In the travel gearbox of a small tracked cultivator, this part slides along a 27 mm hexagon shaft and selects first, reverse, third or second gear. It must mesh with one of four 14 mm wide, module 3 gears at a time, all on shafts 99 mm away. Measured along the shaft from the left face of the first, their left faces and teeth are: 0 mm, 49 teeth (first); 66 mm, 37 teeth (reverse); 96 mm, 37 teeth (third); 162 mm, 42 teeth (second). The part moves 30 mm from each gear to the next, in that order. A fork 10 mm thick, with its horns 36.4 mm apart, moves it; in first gear the fork's left face stands at 20 mm. The part carries up to 54 N·m in third and 24 N·m in first, in splash oil, and is shifted by hand at rest. 300 are needed a year.

A centre distance of 99 mm at module 3 means 66 teeth a pair, so I need 17, 29 and 24 teeth; the 29 serves both reverse and third. With steps of 30 mm, their left faces fall at 0, 36 and 72 mm, and the whole cluster is 86 mm long. Faces of 14 mm leave 1 mm clear on each side in the neutrals.

Third loads the teeth most: 54 N·m at 43.5 mm is 1.24 kN, about 82 MPa at the root. Bending is easy, but the tooth ends knock at every shift, so I take 16MnCr5, shaped and case-hardened. Square tooth ends would butt at almost every shift, as the teeth have only some 0.4 mm of play in a pitch of 9.4 mm, and their hard edges would chip. So the ends that lead into mesh are rounded over 1.5 mm, milled before hardening: the left end of the 17, both ends of the 29 and the right end of the 24. Each tooth end slopes up at 31° from both flanks to a crest of 1.5 mm radius, with a flat 0.8 mm wide. Two flats can still meet, over some 1.5 mm of the pitch; a slight turn of either shaft then lets the teeth in. I ask the mating gears' designer for the same rounding on the ends they meet: the right end of the 49, both ends of each 37 and the left end of the 42. That leaves each pair 11 mm of common face, and about 104 MPa at the 29's root.

The 22 mm gaps would let a hob of only 44 mm run out beside the 29, and a stock hob of module 3 is about 70 mm across. So the teeth are shaped; a shaper cutter needs only some 6 mm to run out. The first gap holds the fork's groove, 10.4 wide and 36 in diameter. The hub between the gears is 43 mm, just under the pinion's root. The bore is a broached hexagon of 27.2 mm, which slides on the shaft and carries the torque without keys.

The part in CadQuery (millimetres):

```python
"""Speed slider."""

import math
import cadquery as cq

SIDES = (-1, 1)


def polar(radius, angle, centre=(0, 0)):
    return centre[0] + radius * math.cos(math.radians(angle)), centre[1] + radius * math.sin(math.radians(angle))


def bearing_to(a, b):
    return math.degrees(math.atan2(b[1] - a[1], b[0] - a[0]))


def meshed(driver, teeth, phase, driven, driven_teeth):
    """The angle of a tooth of the driven gear, when one of the driver's stands at phase."""
    line = bearing_to(driver, driven)
    return (line + 180 + 180 / driven_teeth - (phase - line) * teeth / driven_teeth) % (360 / driven_teeth)


SPROCKET = (1055, 200)
MODULE = 3
FACE = 14
HOB_GAP = 22
BACKLASH = 0.2
HEX = 27
HEX_PLAY = 0.2
PINION, LOW_GEAR, BULL_GEAR = 17, 49, 58
SECOND_PAIR = (24, 42)
THIRD_PAIR = (29, 37)
CENTRES, FINAL_CENTRES = MODULE * (PINION + LOW_GEAR) / 2, MODULE * (PINION + BULL_GEAR) / 2
STEER_SHAFT = polar(FINAL_CENTRES, 30, SPROCKET)
COUNTER_SHAFT = polar(FINAL_CENTRES, 10, STEER_SHAFT)
MAIN_SHAFT = polar(CENTRES, 40, COUNTER_SHAFT)
STEP = FACE + HOB_GAP
FORK = 10
FORK_PLAY = 0.4
LEAD, LEAD_HALF, CREST = 1.5, 3, (0.3, 1.5)  # a rounded tooth end's length, half its width, and its ridge's height over the end and radius
PHASE_THIRD = meshed(COUNTER_SHAFT, THIRD_PAIR[1], 0, MAIN_SHAFT, THIRD_PAIR[0])


def teeth(module, count, start, end, phase=0):
    """A spur gear with 20 degree involute flanks, and root fillets drawn as a rack's corners would leave them; a shaper cutter's differ slightly."""
    pitch, tip, root, pressure = module * count / 2, module * (count + 2) / 2, module * (count - 2.5) / 2, math.radians(20)
    base, nose = pitch * math.cos(pressure), 0.25 * module
    depth = pitch - root - nose
    corner, run_out = math.pi * module / 4 - BACKLASH / 2 + depth * math.tan(pressure) + nose / math.cos(pressure), depth / math.tan(pressure)
    involute = lambda r: math.degrees(math.tan(math.acos(base / r)) - math.acos(base / r))
    flank = lambda r: (r, math.degrees((math.pi * module / 2 - BACKLASH) / (2 * pitch)) + involute(pitch) - involute(r))

    def trochoid(roll):
        reach = 1 + nose / math.hypot(roll, depth)
        return math.hypot(pitch - depth * reach, roll * reach), math.degrees((corner + roll) / pitch - math.atan2(roll * reach, pitch - depth * reach))

    foot, hollow, low = trochoid(0), trochoid(0.4 * run_out), flank(trochoid(run_out)[0])
    middle, top = flank(0.6 * low[0] + 0.4 * tip), flank(tip)
    place = lambda a, way, point: polar(point[0], a + way * point[1])

    profile = cq.Workplane("XY", origin=(0, 0, start)).moveTo(*place(phase, -1, foot))
    for k in range(count):
        a = phase + 360 * k / count
        profile = (
            profile.threePointArc(place(a, -1, hollow), place(a, -1, low))
            .threePointArc(place(a, -1, middle), place(a, -1, top))
            .threePointArc(polar(tip, a), place(a, 1, top))
            .threePointArc(place(a, 1, middle), place(a, 1, low))
            .threePointArc(place(a, 1, hollow), place(a, 1, foot))
            .threePointArc(polar(root, a + 180 / count), place(a + 360 / count, -1, foot))
        )
    return profile.close().extrude(end - start)


def rounded_ends(module, count, end, way, phase=0):
    """Cutters that round a gear's tooth ends at end, which looks along way, so that they slide into mesh. The cut stops just below the reach of the mating teeth."""
    root, tip, (ridge, radius) = module * (count - 2.5) / 2, module * (count + 2) / 2, CREST
    slope = math.atan2(LEAD + ridge, LEAD_HALF)
    half = radius * math.sin(slope)
    shoulder = ridge - half * math.tan(slope)
    crown = ridge + radius - radius / math.cos(slope)
    cutter = (
        cq.Workplane("YZ", origin=(root + 0.5, 0, 0))
        .moveTo(-LEAD_HALF, end - way * LEAD)
        .lineTo(-half, end + way * shoulder)
        .threePointArc((0, end + way * crown), (half, end + way * shoulder))
        .lineTo(LEAD_HALF, end - way * LEAD)
        .lineTo(LEAD_HALF, end + way)
        .lineTo(-LEAD_HALF, end + way)
        .close()
        .extrude(tip - root + 0.5)
        .val()
    )
    return cq.Workplane("XY").polarArray(0, phase, 360, count).eachpoint(lambda location: cutter.moved(location))


SLIDER_HUB = 43
FORK_SEAT = 36
GROOVE_Z = FACE + (HOB_GAP - FORK - FORK_PLAY) / 2


def slider(*gears):
    """A cluster of gears (teeth, phase, the ends that lead into mesh), with the fork's groove behind the first."""
    length = len(gears) * STEP - HOB_GAP
    part = cq.Workplane("XY").circle(SLIDER_HUB / 2).extrude(length)
    for k, (count, phase, leads) in enumerate(gears):
        part = part.union(teeth(MODULE, count, k * STEP, k * STEP + FACE, phase))
        for way in leads:
            part = part.cut(rounded_ends(MODULE, count, k * STEP + FACE * (way > 0), way, phase))
    groove = (
        cq.Workplane("XY", origin=(0, 0, GROOVE_Z))
        .circle((SLIDER_HUB + 1) / 2)
        .circle(FORK_SEAT / 2)
        .extrude(FORK + FORK_PLAY)
    )
    bore = cq.Workplane("XY").polygon(6, (HEX + HEX_PLAY) / math.cos(math.pi / 6)).extrude(length)
    return part.cut(groove).cut(bore)


result = slider(
    (PINION, meshed(COUNTER_SHAFT, LOW_GEAR, 0, MAIN_SHAFT, PINION), (-1,)),
    (THIRD_PAIR[0], PHASE_THIRD, SIDES),
    (SECOND_PAIR[0], meshed(COUNTER_SHAFT, SECOND_PAIR[1], 0, MAIN_SHAFT, SECOND_PAIR[0]), (1,)),
)
```
